A painted cover closes the middle of each ear on our desk robot, inside a glowing ring. It hides two screws that a repairer must reach, so it has to come off from the front with a suction cup and go back on, with no visible fastening.

Heights are in mm outward from the ear's mounting face. The ring's bore is 32.6 in diameter, with a ledge at 3.1 to rest on, 30 in diameter inside. The ring is loose in its housing, and only the cover keeps it in. The ring's inner edge ends at 4.6. Below are two windows, centred 7.5 either side of the middle, 2.2 wide and 4.6 long. Outside each window a catch, its face 8.62 from the centre, ends at −2.95. The floor is at −5. The only loads are fingers and the suction cup. We need 6,000 a year.

The cover must snap in and let go to a straight pull, so it is an ABS moulding with two hooks on its back. ABS bends without cracking and takes paint well.

The disc is 32.4 mm across, 0.1 mm clear of the ring all round. It is 1.5 mm thick at the edge, flush with the ring, and domed by 0.3 mm in the middle.

Each hook is 4 mm wide and about 1.1 mm thick, and passes its window to grip behind the catch. The barb must bend in by about 0.4 mm over a length of 6.5 mm. The strain is 1.5 × 1.05 × 0.4 / 6.5² = 1.5 %, which ABS can repeat if the hook's root is rounded. In a sharp corner the strain would be well above this, and a crack could start on the hook's outer side, which is stretched as the barb bends in. So the root has a 0.5 mm radius all round, about half the hook's thickness, as is usual for snap hooks. The back of the barb slopes at 45°, so a pull on the face cams it free.

The hooks end at −4.4 mm, 0.6 mm above the floor. That leaves room for a gate mark on a hook's tip, away from the painted face. Two slides free the barbs.

CAD program (build123d, mm):

```python
"""Ear disc."""

from build123d import *

EAR_DISC_D = 32.5
EAR_TOP = 4.6
EAR_HOOKS = 17
EAR_HOOK_ROOT = 0.5  # the radius where the hooks rise from the disc
BOTH = (1, -1)
EAR_HOOK_Z, EAR_HOOK_TIP = -2.95, -4.4  # the catches, and the ends of the hooks, which leave room for the gate's vestige

r, back, hook = EAR_DISC_D / 2 - 0.05, EAR_TOP - 1.5, EAR_HOOKS / 2
with BuildPart() as disc:
    with BuildSketch(Plane.XZ):
        with BuildLine():
            ThreePointArc((0, EAR_TOP + 0.3), (r / 2, EAR_TOP + 0.22), (r - 0.03, EAR_TOP))
            Polyline((r - 0.03, EAR_TOP), (r, back), (0, back), (0, EAR_TOP + 0.3))
        make_face()
    revolve(axis=Axis.Z)
    for side in BOTH:  # snap hooks; their 45 degree backs let go to a suction cup
        with BuildSketch(Plane.XZ):
            Polygon(*((side * x, z) for x, z in ((hook - 1.1, back + 0.1), (hook - 1.02, EAR_HOOK_TIP), (hook, EAR_HOOK_TIP), (hook + 0.5, EAR_HOOK_Z - 0.5),
                                                 (hook + 0.5, EAR_HOOK_Z - 0.4), (hook, EAR_HOOK_Z + 0.1), (hook, back + 0.1))[::-side]), align=None)
        extrude(amount=2, both=True)
    # rounded roots, so that the hooks don't crack there as they bend
    fillet(disc.edges().filter_by(GeomType.LINE).filter_by(lambda e: abs(e.center().Z - back) < 1e-3), EAR_HOOK_ROOT)

result = disc.part
```
